A toy robotic fingertip is open at the back after its inside has been fitted. This cover closes the front part of that opening and should suggest a fingernail.

Measured forward from a ridge across the fingertip:
- It rests on the edges of two upright cheeks, each 2 mm thick and 12 mm apart inside. Their straight seat runs from 0 to 25.2 mm.
- Each cheek has one tab, 5.5 mm long and 2 mm thick, centred at 18 mm. A stretched band round both tabs holds the cover down; its groove starts 1.5 mm above the seat.
- Another cover ends at the ridge, tilted 8° to this one. The two shouldn't ride up on each other.
- It carries no working load, only knocks in play and in the post.
- The inside should stay visible.
- The owner must be able to take it off by hand.

Yearly need: 80,000.

A cover that shows the inside and takes knocks points to clear PET. It is 1.5 mm thick, so its outer face comes level with the start of the band groove. The outline is flat with two slots, which a steel-rule die cuts in one stroke.

The slots are 5.7 x 2.2 mm and sit 14 mm apart on centre, over the cheek tabs, with 0.2 mm of play. The nail itself is 20.4 mm wide, so it overhangs the cheeks by 2.2 mm on each side and leaves 2.1 mm of plastic outside each slot. It ends at 25 mm, just short of the end of the straight seat, and its front corners are rounded by 3 mm.

Two legs run back along the cheeks toward the ridge, with an open gap of 5.4 mm between them. They stop 0.3 mm short of the ridge, so the tilted neighbour can't lift them.

The model, in CadQuery:

```python
"""Nail."""

import cadquery as cq

THIN = 2
SKIN = 1.5
PLAY = 0.2  # tab in slot
TAB = 5.5
TIP_WIDTH = 12
NAIL_AT = 18
NAIL = [(0, 11), (2.7, 11, 1), (2.7, 0.3), (8, 0.3), (8, 11, 1), (10.2, 13, 1), (10.2, 25, 3), (4, 25, 2), (3, 22.5), (0, 22.5)]


def mirrored(half):
    """The whole outline of a half that starts and ends on the y axis."""
    side = [c for c in half if c[0]]
    return side + [(-c[0], *c[1:]) for c in reversed(side)]


def plate(corners):
    body = cq.Workplane("XY").polyline([c[:2] for c in corners]).close().extrude(SKIN)
    for x, y, radius in (c for c in corners if len(c) == 3):
        corner = cq.selectors.NearestToPointSelector((x, y, SKIN / 2))
        body = body.edges("|Z").edges(corner).fillet(radius)
    return body


def cheek_slots(width, station, length=TAB):
    """The two slots that sit on a pair of cheeks."""
    return (
        cq.Workplane("XY")
        .pushPoints([(side * (width + THIN) / 2, station) for side in (-1, 1)])
        .rect(THIN + PLAY, length + PLAY)
        .extrude(SKIN)
    )


result = plate(mirrored(NAIL)).cut(cheek_slots(TIP_WIDTH, NAIL_AT))
```
